The loader's lifting arm is a box 130 mm square and 1,689 mm long. Its front and rear walls, 7.94 mm thick, take the full 130 mm width. Design the right-hand wall that joins them. A 15 mm foot plate and a cap close the ends.

Two buffer holders are welded to its outside, each 90 mm long and 40 mm wide, on a line 35 mm behind the arm's centre. They start 181 mm and 1,481 mm above the lower end. In a crash one of them pushes along the arm with up to 9 kN, 20 mm out from the surface. Every kilogram here is lifted on each cycle: the drive gives 3.0 kN for an arm and load of 2.2 kN. No cables pass this side. 40 a year.

Weight pulls one way and the buffers the other. The wall fits between front and rear, so it is 130 − 2 × 7.94 = 114.1 mm wide and as long as the box.

A crash puts 9 kN × 20 mm = 180 N·m on a holder's foot, or about 3 kN into the wall and 3 kN out of it, 60 mm apart. Across the 114 mm between the other walls this bends 7.94 mm plate to some 45 MPa, a safe value next to a weld that is hit again and again. The wall then weighs 12 kg, or 0.12 kN of the 2.2 kN that is lifted, which I accept. Aluminium would be lighter but can't be welded to the steel walls.

S235 is laser-cut to a plain rectangle. I leave out lightening holes: they would save little and let coolant in. Edges are broken by 0.2 mm.

The model, in CadQuery:

```python
"""Arm right side, lying flat: x runs up the arm from the middle of its length, y toward its front, and z out of the arm."""

import cadquery as cq

T8 = 7.94
ARM = 130
ARM_L = 1689
ARM_WALL = T8
EDGE_BREAK = 0.2

ARM_INSIDE = ARM - 2 * ARM_WALL
thickness = ARM_WALL

result = (
    cq.Workplane("XY")
    .box(ARM_L, ARM_INSIDE, thickness, centered=(True, True, False))
    .faces("|Z")
    .edges()
    .chamfer(EDGE_BREAK)
)
```
